This part holds the motor of a robot's joint drive and leads its heat away. Depths run backward from its front face.

- Front: a bearing plate centres 6.5 mm deep in the stator's bore. Twelve M6 screws on a 120 mm circle, from 15°, clamp part and plate to the gear. Their heads, 10 mm across, sit behind at a depth of 7.
- Stator: 104 mm across. Its core lies from 12.5 to 40.5, its windings reach 45.5. The air gap is only 0.5 mm.
- Three 2.8 mm leads, 13 mm apart in a straight row, run straight back. The row is square to the 90° direction, 46.8 mm from the axis.
- Rear rotor bearing: 47 mm, from 46.5 to 53.5.
- Brake: 96 mm across, bears at 55, has a 50 mm pilot bore and three M3 screws on a 72 mm circle, at 30°, 150° and 270°.
- A heat sink, 100 mm across, slides onto 97 mm, from 50 to 55. Its skirt has a slot for the leads as far as 56; behind that they run outside it.
- All within a 136 mm bore. Motor peak 8.3 Nm, brake 7 Nm.
- 1,000 a year.

With a 0.5 mm air gap, stator and rear bearing must share one axis. I turn both seats in one chucking, from 6061-T6, which also carries heat well.

The barrel is 109 mm outside and 104 mm inside. The wall is only 2.5 mm because the M6 heads begin 55 mm from the axis, 0.5 mm outside it. The torque is small, so this wall is ample. A 135 mm flange, 7 mm thick, takes the twelve screws.

The rear wall is 8.5 mm thick. It holds the 47 mm bearing against a shoulder and gives the brake's M3 screws full thread. A spigot 1 mm high centres the brake, and a 97 mm step takes the heat sink.

The leads leave by a milled window 30.8 mm wide through rear wall and barrel, with 1 mm of play beside them. They go in straight with the stator, but the brake and the heat sink stand behind their row, 48 and 50 mm from the axis, and the row begins at 45.4 mm. So the leads bend outward in an S of 9 mm radius and pass outside the heat sink. The S is 14 mm long: it starts in the window, at the windings' end, and ends 4 mm behind this part. That is why the window is open through the barrel.

The part in OpenSCAD (millimetres):

```openscad
// Large motor housing. Z points forward, from the drive's mounting face.
// The part's front face lies at Z = -38, and the face for the brake at Z = -93.

$fn = 96;
eps = 0.2;

EDGE = 0.5;  // lead-in chamfers
SLIP = 0.04;
CLEAR = 6.6;  // for the M6 gear bolts
SEAL_W = 4;
PILOT = 1.5;
SINK_SKIRT = 5;
BRAKE_PILOT = 1;
LEAD_PLAY = 1;  // round a motor's leads in their window

// Bolt circles are [diameter, thread, count].
flange_t = 12;
spline_d = 135;  // rigid spline
gear_bolts = [120, 6, 12];
cup = [102, 53, 6];  // flexible spline: diameter, length, thickness of its boss
stator = [104, 74, 38, 5];  // diameter, bore, length, end turns of its tooth coils
ball = [47, 7];  // outside, width
seal_d = 42;
brake_d = 96;
rear_bolts = [72, 3, 3];
leads = [2.8, 13];  // the three phases: diameter, pitch

cup_top = flange_t + cup[2] + 1;
gear_end = cup_top - cup[1];
web_end = gear_end - 4;
plate_end = gear_end + PILOT - SEAL_W - 1 - ball[1];
stator_top = plate_end - 1;
stator_end = stator_top - stator[2];
wall_top = stator_end - 1;
rear_ball = wall_top - ball[1];
motor_end = wall_top - ball[1] - 1.5;
motor_flange = gear_bolts[1] + 1;
motor_d = stator[0] + 5;
lead_y = round(10 * sqrt(pow(stator[0] / 2 - 2 - leads[0] / 2, 2) - pow(leads[1], 2))) / 10;
lead_window = 2 * (leads[1] + LEAD_PLAY) + leads[0];
lip_d = seal_d - 2;
brake_pilot = ball[0] + 3;
sink_seat = brake_d + 1;

BRAKE_ANGLE = 30;
WINDOW_CORNER = 2;  // of the window for a motor's leads

// A counterclockwise outline of [radius, z] with its outside corners chamfered.
function broken(points, size = EDGE) =
    let (n = len(points))
    [for (i = [0 : n - 1])
        let (
            p = points[i],
            u = points[(i + n - 1) % n] - p,
            v = points[(i + 1) % n] - p,
            cut = min(size, 0.3 * norm(u), 0.3 * norm(v))
        )
        each cross(v, u) > 0 ? [p + u / norm(u) * cut, p + v / norm(v) * cut] : [p]
    ];

// Places its children on a bolt circle; left to itself it straddles the Y axis.
module circle_of(bolts, start = undef) {
    first = is_undef(start) ? 90 + 180 / bolts[2] : start;
    for (k = [0 : bolts[2] - 1])
        rotate(first + 360 * k / bolts[2])
            translate([bolts[0] / 2, 0, 0])
                children();
}

module motor_housing_outline() {
    bore = stator[0] / 2;
    under = web_end - motor_flange;
    stack = stator_end + stator[3];
    pilot = (brake_pilot - SLIP) / 2;
    step = motor_end + SINK_SKIRT + 0.5;

    polygon(broken([
        [lip_d / 2, motor_end - BRAKE_PILOT],
        [pilot, motor_end - BRAKE_PILOT],
        [pilot, motor_end],
        [sink_seat / 2, motor_end],
        [sink_seat / 2, step],
        [motor_d / 2, step],
        [motor_d / 2, under],
        [spline_d / 2, under],
        [spline_d / 2, web_end],
        [bore, web_end],
        [bore, stack],
        [bore - 1, stack],
        [bore - 1, wall_top],
        [ball[0] / 2, wall_top],
        [ball[0] / 2, rear_ball],
        [lip_d / 2, rear_ball]
    ]));
}

module motor_housing_holes() {
    translate([0, 0, web_end - motor_flange - eps])
        circle_of(gear_bolts)
            cylinder(d = CLEAR, h = motor_flange + 2 * eps);

    translate([0, 0, motor_end - eps])
        circle_of(rear_bolts, BRAKE_ANGLE)
            cylinder(d = rear_bolts[1], h = wall_top - motor_end + 2 * eps);
}

// The window through the rear wall and the barrel. The stator's leads point straight back,
// and enter it first when the stator goes in from the front.
module window() {
    near = lead_y - leads[0] / 2 - LEAD_PLAY;
    far = motor_d / 2 + 2 * WINDOW_CORNER;
    floor_z = stator_end + LEAD_PLAY;

    translate([0, (near + far) / 2, motor_end - eps])
        linear_extrude(floor_z - motor_end + eps)
            offset(r = WINDOW_CORNER)
                square([lead_window - 2 * WINDOW_CORNER, far - near - 2 * WINDOW_CORNER], center = true);
}

module motor_housing() {
    difference() {
        rotate_extrude($fn = 360) motor_housing_outline();
        window();
        motor_housing_holes();
    }
}

motor_housing();
```
